Under an air-driven chemical pump sits a round vent cap with two pipe ports. This part holds it down on the pump's end plate.

Measured in mm from the end plate's face, z outward, on the cap's axis:
- The cap has a collar 59 across and 8 high, then a boss 50 across that rises to z 50. The ports are in the boss's end and must stay free for fittings.
- The collar must be pressed home on its O-ring, 40 × 2, with no play.
- The end plate has four M5 threads on a 51 square, 9.5 deep.
- Rails on the end plate leave 86 between them, and the bench's deck is at z 54.
- Fumes and splashes of acid reach this place, so the fasteners must be shielded, yet come out for service.
- The load is the O-ring's squeeze and the pull of hoses; there is no air pressure to hold.
- Ambient 0 to 40 °C, 600 a year.

The load is light and the air is corrosive, so the plate is PVC, milled from stock, and needs no coating.

It is 67 mm square, which surrounds the 51 mm screw square and leaves 9.5 mm to each rail. The middle hole is 50.2 mm for the boss. Below it a recess 59.4 mm across and 7.7 mm deep takes the 8 mm collar. The plate therefore bears on the collar alone and stands 0.3 mm off the end plate, so the screws' load goes into the cap and its O-ring, less the little that squeezes the seals round the screws.

The plate is 26 mm thick, and the boss with its ports stands 23.7 mm out of it. Each screw hole is 5.5 mm, with a counterbore 10.5 mm wide and 10 mm deep. That sinks an M5 head and its washer by 4 mm, enough for a plug that keeps the fumes off the head. The remaining 16 mm suits a 25 mm screw, with 7.7 mm in the thread.

The plugs alone would shield the screws at the head only: the 0.3 mm gap under the plate is open all round, and acid could creep in to their shanks and threads. The underside therefore has a seat 9.2 mm wide and 0.85 mm deep round each screw hole, for a 6 × 1.5 FKM O-ring, which is squeezed to 1.15 mm against the end plate. Between each seat and the collar's recess 1.8 mm of PVC remains.

The part in OpenSCAD (millimetres):

```openscad
// Centre plate. z = 0 is its underside, 0.3 mm off the end plate's face.

$fn = 180;

PLAY = 0.1;
ROOM = 0.4;
BOSS_D = 50;
CENTRE_W = 67;
CENTRE_H = 26;
CENTRE_CORNER = 3.5;
CENTRE_PITCH = 51;
PLUG_D = 10.5;
CENTRE_HOLE = 5.5;
CENTRE_CBORE_H = 10;
COLLAR_D = 59;
COLLAR_H = 8;
COLLAR_PROUD = 0.3;  // the centre plate bears on the collar alone
SCREW_SEAL_D = 9.2;  // seats for 6 x 1.5 O-rings, which keep acid from the screws
SCREW_SEAL_H = 0.85;  // with the gap under the plate, leaves the cord 1.15

eps = 0.01;

function corners(x, y) = [[x, y], [-x, y], [-x, -y], [x, -y]];

CENTRE_SCREWS = corners(CENTRE_PITCH / 2, CENTRE_PITCH / 2);


// Square with chamfered corners.
module chamfered_square(width, corner) {
    hull() {
        square([width, width - 2 * corner], center = true);
        square([width - 2 * corner, width], center = true);
    }
}


// Cuts a through hole with a counterbore from the top face, at z = 0.
module counterbore_hole(d, cbore_d, cbore_h, depth) {
    translate([0, 0, -depth - eps])
        cylinder(d = d, h = depth + 2 * eps);
    translate([0, 0, -cbore_h])
        cylinder(d = cbore_d, h = cbore_h + eps);
}


difference() {
    linear_extrude(CENTRE_H)
        chamfered_square(CENTRE_W, CENTRE_CORNER);

    translate([0, 0, -eps])
        cylinder(d = BOSS_D + 2 * PLAY, h = CENTRE_H + 2 * eps);

    translate([0, 0, -eps])
        cylinder(d = COLLAR_D + ROOM, h = COLLAR_H - COLLAR_PROUD + eps);

    for (p = CENTRE_SCREWS)
        translate([p[0], p[1], CENTRE_H])
            counterbore_hole(CENTRE_HOLE, PLUG_D, CENTRE_CBORE_H, CENTRE_H);

    for (p = CENTRE_SCREWS)
        translate([p[0], p[1], -eps])
            cylinder(d = SCREW_SEAL_D, h = SCREW_SEAL_H + eps);
}
```
